The robot's foot is wrapped by a sheet drum, 450 mm in outer radius and from 138 to 574 mm high. It is open at the rear over 28° to either side of the middle. Close that opening with a piece that comes off for service.

The drum has pilot holes for 4.8 mm tapping screws, 32° to either side, at heights of 200 and 552 mm. A connector box, 330 mm wide, sticks out through the middle between heights 255 and 435. Water and air enter through four bulkhead unions with 14 mm threads. They sit at 22.5° and 26° to the left, seen from behind the robot, at heights of 228 and 200 mm.

The column turns above, its underside at 578 mm. Loads are a knee, or a hand pressing in a tube. It is dusty, with some splashing. All heights are from the underside of the robot's foot. Plan for 300 a year.

This is a curved cover, so I laser-cut it flat from 2 mm DC01 with all its holes and roll it to an inner radius of 450 mm. It then lies directly on the drum. Powder coat protects it.

It spans 36° to either side, which laps the drum by 8°, or 63 mm. The four 5.5 mm screw holes sit in the middle of those laps. Top and bottom edges match the drum's, so 4 mm remains below the turning column.

The window is 340 × 188 mm. That leaves 5 mm at the sides of the connector box and 4 mm above and below, enough to draw the panel off over it without touching the box's own mounting.

The unions get 14.5 mm holes. The upper pair leaves a strip of about 16 mm below the window, so the sheet stays whole where tubes are pushed in.

The model, in OpenSCAD:

```openscad
// Drum panel.

$fn = 96;

DRUM_R = 448;
DRUM_SHEET = 2;
DRUM_LOW = 138;
DRUM_HIGH = 574;
DRUM_OPEN = 56;
PANEL_SPAN = 72;
BOX_WIDTH = 330;
BOX_LOW = 255;
BOX_HIGH = 435;
UNION_SPOTS = [for (angle = [67.5, 64], z = [228, 200]) [angle, z]];
UNION_THREAD = 14;
SCREW_CLEAR = 5.5;  // M5

LAP_SCREWS = [for (side = [-1, 1], z = [200, 552]) [90 + side * (PANEL_SPAN + DRUM_OPEN) / 4, z]];
PANEL_R = DRUM_R + DRUM_SHEET;
PANEL_WINDOW = [BOX_WIDTH + 10, BOX_HIGH - BOX_LOW + 8];
UNION_HOLE = UNION_THREAD + 0.5;

half = asin(PANEL_WINDOW[0] / 2 / PANEL_R);

// A rolled sheet from one angle to another.
module rolled(radius, sheet, first, last, low, high) {
    rotate([0, 0, first])
        rotate_extrude(angle = last - first, $fn = 720)
            translate([radius, low])
                square([sheet, high - low]);
}

// Radial holes at [angle, z], from a radius inwards.
module drilled(spots, radius, d, depth) {
    for (spot = spots)
        rotate([0, 0, spot[0]])
            translate([radius - depth, 0, spot[1]])
                rotate([0, 90, 0])
                    cylinder(d = d, h = depth);
}

difference() {
    rolled(PANEL_R, DRUM_SHEET, 90 - PANEL_SPAN / 2, 90 + PANEL_SPAN / 2, DRUM_LOW, DRUM_HIGH);
    rolled(PANEL_R - 2, 6, 90 - half, 90 + half, BOX_LOW - 4, BOX_HIGH + 4);
    drilled(LAP_SCREWS, PANEL_R + 3, SCREW_CLEAR, 5);
    drilled(UNION_SPOTS, PANEL_R + DRUM_SHEET + 1, UNION_HOLE, 5);
}
```
